When a robot's coupling arm folds in, the motor hanging under its tip should come to rest softly against the frame.

- The motor's body is an upright cylinder, 38 mm in diameter. In the parked position its surface is 10 mm from the frame plate.
- The plate offers a level strip 18 mm high at that point, between its top edge and an opening. The strip is long enough to set no limit.
- The arm presses with about 50 N when it stops normally and 110 N if its sensor fails.
- Only 2 mm beyond the parked position, the gear above the motor would touch a foam shell. The gear is 122 mm above the middle of the strip.
- The arm is a 20 mm square aluminium tube with 1.5 mm walls. Its middle is 107 mm above that of the strip, and 326 mm of it is free to twist.
- The motor hangs from an aluminium plate 3 mm thick and 20 mm wide, 9 mm of which is free between the arm's end and the motor.
- The frame plate is 2 mm aluminium. An upright of it, 28 mm wide, carries the strip here; the tube that holds the upright ends 93 mm below the strip's middle.
- In line with that upright the plate has two free M4 holes, 8 and 61 mm below the strip's middle, and M4 bolts to two frame tubes, 103 and 207 mm below it.
- No holes may be added to the plate.
- Dry, indoors. One a year.

The pad is 20 mm thick, which is 10 mm more than the present gap, and the arm is to park 10 mm further out. The motor then just touches the pad when parked. I cut it from natural rubber sheet, which springs back and grips glue well. With no holes allowed, the flat back is glued to the plate.

The pad is 14 mm high, which leaves 2 mm of the strip free above and below. It is 24 mm long, so the round motor still lands on it if the arm sits a little off. Its corners are rounded by 2 mm, so they are less likely to peel.

The round motor meets the pad along a narrow strip, so it sinks in further than a flat face would. For rubber with a modulus of 3 MPa I estimate about 2.0 mm at 50 N and 3.4 mm at 110 N. The 110 N case has to be tried on the finished arm.

The gear goes further than the rubber sinks, because the push lands 107 mm below the arm and twists it. The tube's torsion constant is about 9500 mm⁴, so 50 N × 107 mm turns its 326 mm by 0.007 rad, which is 0.9 mm at the gear; 110 N gives 1.9 mm. The motor's 3 mm plate twists as well. Its torsion constant is only about 163 mm⁴, so its free 9 mm add 1.4 mm at 50 N and 3.1 mm at 110 N, where a shear stress of about 215 MPa would leave it bent. With a 10 mm pad, which sinks in by 1.3 mm and 2.2 mm, the gear would move about 3.6 mm at 50 N and 7.2 mm at 110 N. It has only 2 mm, so it would touch the shell in both cases, and a harder rubber of the same size would cure neither.

The frame plate gives most of all. Standing alone, its 28 mm upright would bend by about 10 mm at 50 N, and for good at 110 N.

The 20 mm pad therefore relies on three changes to its neighbours, and must not be fitted without them. I ask the first of the frame's designer and the other two of the arm's:

- A 15 mm square aluminium tube with 1 mm walls must stand behind the upright, held through the two free holes and, with longer bolts, at the two frame tubes. The strip then gives about 0.8 mm at 110 N. The pad's middle is 20 mm along the strip from the holes, so the upper bolt's head clears the pad by 4 mm.
- The motor's plate must become 5 mm thick, on longer bolts. Its share at the gear falls to 0.7 mm at 110 N.
- The arm's parked position must move out by 10 mm at the motor, whose surface is then 20 mm from the frame plate.

The gear then has 12 mm. At 110 N it needs about 6.8 mm: 3.4 mm for the thicker rubber, 1.9 mm for the arm, 0.7 mm for the motor's plate and 0.8 mm for the strip. The rest is left for the frame's long tubes and the arm's bearing, whose give I have not worked out.

The model, in CadQuery:

```python
"""Arm buffer. The motor under the arm's tip parks against it, to keep the gear off the foam shell.

Drawn lying on its glued back: X runs along the strip, Y up or down the plate, and Z out toward the motor.
"""

import cadquery as cq

TUBE = 20
SHEET = 2
SIDE_X = 284
SIDE_TRUSS_X = SIDE_X - TUBE / 2 - SHEET
DRAW_GEARMOTOR = (42, 40, 38, 105, 25, 35, 4, 8, 25)
ARM_PIVOT = (-303, -265)
BOARD_X = SIDE_TRUSS_X + SHEET
ARM_PARK_OUT = 10  # the parked motor stands so much further out than the arm's pivot, to give the gear room
ARM_BUFFER_T = -BOARD_X - ARM_PIVOT[0] - DRAW_GEARMOTOR[2] / 2 + ARM_PARK_OUT
size = (24, 14)
thickness = ARM_BUFFER_T

result = cq.Workplane("XY").rect(*size).extrude(thickness).edges("|Z").fillet(2)
```
